A tall sheet-metal hood keeps stray light off the packs that a camera looks at, and this closes its top and carries the camera. The hood's two long walls are 520 mm long and 1.2 mm thick, with their inner faces 500 mm apart. The camera hangs inside, over the belt's centre line and 100 mm from the middle toward the infeed; it has four M4 threads, 44 mm apart along the belt and 30 mm across. Camera and leads weigh about 0.4 kg. People wipe the top by hand. 100 hoods a year.

Light must not leak in at the edges, so the sheet lies on top of the walls and reaches their outer faces: 520 × 502.4 mm. Welded there, it also holds the walls square.

I use the walls' own gauge, 1.2 mm of 304, which welds evenly to them. The camera's 4 N at the middle of such a sheet bends it about 0.4 mm with its edges merely resting. That sag is constant, so calibration takes it out; vibration is still to be tested.

Four 4.5 mm holes, centred 100 mm toward the infeed, take the camera's screws from above.

The sheet is too large to tumble, so its upper edges are broken by 0.3 mm with a brush, for the hand that wipes them. The corners have a 1 mm radius.

The model, in build123d:

```python
"""Camera hood roof."""

from build123d import *

CLEAR = {3: 3.4, 4: 4.5, 5: 5.5, 6: 6.6, 8: 9.0, 10: 11.0, 12: 13.5}
EDGE_BREAK = 0.3   # on cut edges that a hand meets, where the piece is too large to tumble
SIDE_GAP = 500
BOOTH_X = -1070
BOOTH_L = 520
BOOTH_T = 1.2
VIEW_X = -1170
CAMERA_HOLES = (44, 30)


def corners(size, centre=(0, 0)):
    return [(centre[0] + sx * size[0] / 2, centre[1] + sy * size[1] / 2) for sx, sy in ((1, 1), (-1, 1), (-1, -1), (1, -1))]


def barrel(d, z0, z1, at=((0, 0),), mode=Mode.ADD):
    """Round features along Z, between two heights."""
    with Locations(*[(x, y, (z0 + z1) / 2) for x, y in at]):
        Cylinder(d / 2, abs(z1 - z0), mode=mode)


def bore(d, z0, z1, at=((0, 0),)):
    barrel(d, z0, z1, at, Mode.SUBTRACT)


VIEW_AT = VIEW_X - BOOTH_X

with BuildPart() as roof:
    with BuildSketch():
        RectangleRounded(BOOTH_L, SIDE_GAP + 2 * BOOTH_T, 1)
    extrude(amount=BOOTH_T)
    chamfer(roof.edges().group_by(Axis.Z)[-1], EDGE_BREAK)
    bore(CLEAR[4], 0, BOOTH_T, corners(CAMERA_HOLES, (VIEW_AT, 0)))

result = roof.part
```
